One of these stands on each side of the drawer in a table's top frame, so 400 a year. It carries the drawer's slide and also holds up that end of the table top.

Datum: the middle of the table, y from front to back, heights from the underside of the frame's top sheet. The front and back walls of the frame are 642 mm apart inside. Two cross members, 40 mm wide, pass beneath you at y = ±130 with their upper faces 50 mm down. The slide is 45 mm high, centred 25 mm down, and takes M4 screws at y = -175, -14 and 242. The screws go in from the drawer's side and hold in your own metal, without nuts. Behind you the frame is empty for 192 mm, as far as its end wall.

At y = -292 a stiffener under the top's front edge hangs from your side and pulls down with up to 760 N. The drawer itself weighs little. Keep it slim, since every millimetre of thickness adds about 0.25 kg a side to a table that is pushed about by hand.

Standing a flat bar on edge gives the most stiffness for the least width. This one is S235, 5 mm thick, 50 mm high and 630 mm long. It fills the height between the top sheet and the cross members, and it leaves 6 mm at each end to the frame's walls.

The stiffener's pull acts 142 mm beyond the edge of the front cross member. The bar's section modulus is 5 x 50² / 6 = 2,083 mm³, so the stress is 760 x 142 / 2,083 = 52 MPa.

The three slide holes lie on the bar's mid-height and are tapped M4 through its full thickness, so no nuts are needed. The bar is laser cut, then drilled and tapped, and welded to the sheet and the cross members. The threads are masked before the frame is powder coated.

The model, in FreeCAD:

```python
"""Bearer, drawn about its own centre: x through its thickness, y from the table's middle toward the back, z = 0 lying 25 mm below the underside of the top sheet."""

import FreeCAD as App
import Part
from FreeCAD import Vector

THIN_T = 2
TOP_T = 8
HEIGHT = 1050
APRON_Z = HEIGHT - TOP_T
TRAY_H = 34
TRAY_Z = 998
SLIDE_Z = TRAY_Z + TRAY_H / 2
SLIDE_Y = -275
FIXED_HOLES = (100, 261, 517)
BEARER_W = 5
BEARER_H = 50
BEARER_L = 630
BEARER_Z = APRON_Z - THIN_T - BEARER_H / 2

bearer = Part.makeBox(
    BEARER_W, BEARER_L, BEARER_H, Vector(-BEARER_W / 2, -BEARER_L / 2, -BEARER_H / 2)
)
holes = [
    Part.makeCylinder(
        2,
        BEARER_W + 2,
        Vector(-BEARER_W / 2 - 1, SLIDE_Y + y, SLIDE_Z - BEARER_Z),
        Vector(1, 0, 0),
    )
    for y in FIXED_HOLES
]

result = bearer.cut(holes)
Part.show(result)
```
